The rear beam of our weeding cart is two square steel tubes lying side by side, 76.2 mm wide with 7.2 mm corner radii. At mid-width we need one part that ties their top faces together and also carries the number plate bracket.

Take the datum on the top faces, at mid-width, where the tubes touch; x runs rearward and y across. The tubes fill x = -76.2 to 76.2. The bracket is held by two M6 bolts at x = 92, y = ±60, with nuts and 12 mm washers underneath that must clear the rear tube.

The wheels load the tubes unequally. At worst one wheel's load, 1.4 kN, tries to shift one tube vertically past the other. It lives outdoors in mud and rain. We build 60 a year.

The part has to bridge a joint and reach behind it, and a flat plate does both. I laser-cut it from 4.76 mm S235, weld it to both tubes and powder coat it with the frame.

It is 170 x 160 mm, from x = -64 to 106. The front edge stops 12 mm short of the tube's side, so it lies on the flat of the tube and leaves a land for a fillet weld. The rear edge overhangs by 30 mm to take two 6.6 mm holes for the bracket. A 12 mm washer there starts at x = 86, which leaves 10 mm to the tube for a spanner, and 14 mm of plate lies behind the hole centres.

The rounded tube corners leave 14.4 mm of plate unsupported at the joint. 1.4 kN over half of that is 10 N m on 604 mm³, about 17 MPa, so mild steel is enough. The corners are rounded to 8 mm.

CAD program (CadQuery, mm):

```python
"""Centre saddle."""

import cadquery as cq

T5 = 4.76
CLEAR = {3: 3.2, 4: 4.5, 5: 5.5, 6: 6.6, 8: 9, 10: 11, 12: 13, 14: 16, 16: 16.3}  # clearance holes
PLATE_SCREW_X, PLATE_SCREW_Y = 92, 60  # number plate bracket's bolts, from the datum

saddle = (
    cq.Workplane("XY")
    .center((106 - 64) / 2, 0)
    .rect(106 + 64, 2 * 80)
    .extrude(T5)
    .edges("|Z")
    .fillet(8)
)
saddle = saddle.cut(
    cq.Workplane("XY")
    .pushPoints([(PLATE_SCREW_X, side * PLATE_SCREW_Y) for side in (-1, 1)])
    .circle(CLEAR[6] / 2)
    .extrude(T5)
)

result = saddle
```
